The figure's 24 V lead plugs in at its rear post, an upright steel pipe of 33.7 mm, 840 mm above the ground. Give the socket a mount there. The socket has a 50 mm square flange, 3 mm thick, with four holes for M4 on a 40 mm square. Its barrel is 36 in diameter and reaches 30 behind the flange, where the cable leaves. The plug goes in sideways, square to the line from post to socket, and a hand needs room to turn it beside the post. Someone will trip over the lead: take 100 N along the plug's axis. It stands in the rain. One per figure, 20 a year.

The socket needs a flat face and a hole for its barrel, and the post is round. A plate standing out from the post, welded along one edge, gives both. I laser-cut it from 5 mm S355, 84 by 60 with 4 mm corners.

The 36.5 hole is in the middle, 42 from the post's surface. That leaves 17 between flange and post for the weld and for fingers. The height of 60 gives the flange a 5 mm margin above and below.

The four M4 holes are tapped in the plate, so no nuts are needed behind. An M4 by 8 screw through the 3 mm flange uses the full 5 mm.

With 100 N on the plug, the 52 mm of straight edge at the weld sees 4.2 N m over 217 mm³, or 19 MPa.

CAD program (FreeCAD, mm):

```python
"""Socket tab, lying flat. The middle of its back face is the origin: the post runs along the edge at x = -42, y is up and the socket's flange sits on z = 5."""

import FreeCAD as App
import Part
from FreeCAD import Vector

PLATE = 5
SOCKET_TAB = (84, 60)
SOCKET_HOLE = 36
SOCKET_SCREWS = 40


def grid(x, y):
    return [(i * x / 2, j * y / 2) for i in (-1, 1) for j in (-1, 1)]


thread, places = 4, grid(SOCKET_SCREWS, SOCKET_SCREWS)

length, width = SOCKET_TAB
outline = Part.makeBox(length, width, PLATE, Vector(-length / 2, -width / 2, 0))
corners = [e for e in outline.Edges if e.BoundBox.ZLength > PLATE / 2]
flat = outline.makeFillet(4, corners)

holes = [Part.makeCylinder(SOCKET_HOLE / 2 + 0.25, PLATE)]
holes += [Part.makeCylinder(thread / 2, PLATE, Vector(x, y, 0)) for x, y in places]

result = flat.cut(holes)
Part.show(result)
```
